- What it does: carries a robot's battery from below, and comes down together with it for service.
- Battery: 170 wide, 240 long, 14 kg. It has four M6 threads in its underside, at 60 to each side and 90 ahead of and behind its centre, which is the datum.
- Robot: two level steel flanges, one each side, reach from 88 to 112 from the centre, and 125 ahead and behind. Their undersides are 40 above the floor. M5 nuts sit on them at 103 to the side and 100 ahead and behind.
- The floor must stay clear by at least 30 mm, screw heads included.
- Bumps: allow three times the battery's weight.
- Wash water may run in from above and must not stand.
- 200 a year.

The flanges and the battery's underside can share one plane, so a flat plate is enough: no bends and no welds. I laser-cut it from 3 mm S235 and powder-coat it. With its lower face at 37, the button heads still leave almost 34 mm to the floor.

The plate is 224 x 250, out to the flanges' edges. Four 6.6 holes take the battery's screws and four 5.5 holes those into the flanges. The battery is screwed on at the bench, and the last four screws let both down. Together they weigh 15 kg and nothing else holds them, so a lifting table must stand under the tray before these screws are loosened.

Three times 14 kg is 412 N, or 206 N a side. Between the battery's screws and the flange's the lever is 43 mm, so the plate sees 8.9 N m.

An opening of 80 x 170 in the middle lets out the water that creeps under the battery, and saves 0.3 kg. It ends 20 mm short of the battery's screws. Beside it 80 mm of plate remain, with a section modulus of 120 mm³. That makes 74 MPa, a third of what S235 bears.

The battery covers the opening, and on each side a level groove 3 mm wide is left between battery and flange, with the plate for its floor. With the opening alone, water stands there along all 240 mm of the battery. So the plate has two slots of 10 x 60 on each side, lying along the groove, with their middles 87 from the centre and 50 ahead and behind. Nowhere in the groove is it then more than 23 mm to a slot or to the plate's end. Even if only the 45 mm of plate at each end carry the load past the slots, they see 4.3 N m at the slots' inner edge, 21 mm from the flange's screws, and 32 MPa.

The model, in FreeCAD:

```python
"""Battery tray. With the plug pulled, the robot on a stand and a lifting table under the tray, four screws let it down with the battery; no cover or tank comes off."""

import FreeCAD as App
import Part
from FreeCAD import Vector

SIDES = (1, -1)  # left, right
CLEARANCE = {3: 3.4, 4: 4.5, 5: 5.5, 6: 6.6, 8: 9}  # ISO 273 medium
THIN = 3
TRAY_OUT = 112
TRAY_FRONT = -48  # this and the next are measured from the robot's drive axle; only the length between them counts here
TRAY_REAR = 202
TRAY_BOLTS = [(x * 103, y * 100) for x in SIDES for y in SIDES]
BATTERY_SCREWS = [(x * 60, y * 90) for x in SIDES for y in SIDES]
DRAIN_SLOTS = [(x * 87, y * 50) for x in SIDES for y in SIDES]  # under the grooves between battery and flanges


def rounded_plate(width, length, radius):
    """Plate centred on the origin, with rounded corners."""
    plate = Part.makeBox(width, length, THIN, Vector(-width / 2, -length / 2, 0))
    corners = [e for e in plate.Edges if e.BoundBox.ZLength > THIN / 2]
    return plate.makeFillet(radius, corners)


def slot(x, y, length, width):
    """Slot along y, centred on x, y."""
    r = width / 2
    h = length / 2 - r
    a = Vector(x + r, y - h, 0)
    b = Vector(x + r, y + h, 0)
    c = Vector(x - r, y + h, 0)
    d = Vector(x - r, y - h, 0)
    outline = Part.Wire([
        Part.LineSegment(a, b).toShape(),
        Part.Arc(b, Vector(x, y + h + r, 0), c).toShape(),
        Part.LineSegment(c, d).toShape(),
        Part.Arc(d, Vector(x, y - h - r, 0), a).toShape(),
    ])
    return Part.Face(outline).extrude(Vector(0, 0, THIN))


tray = rounded_plate(2 * TRAY_OUT, TRAY_REAR - TRAY_FRONT, 8)
cuts = [rounded_plate(80, 170, 20)]  # water drains here
cuts += [slot(x, y, 60, 10) for x, y in DRAIN_SLOTS]  # and here
for places, d in ((BATTERY_SCREWS, CLEARANCE[6]), (TRAY_BOLTS, CLEARANCE[5])):
    cuts += [Part.makeCylinder(d / 2, THIN, Vector(x, y, 0)) for x, y in places]

result = tray.cut(cuts)
Part.show(result)
```
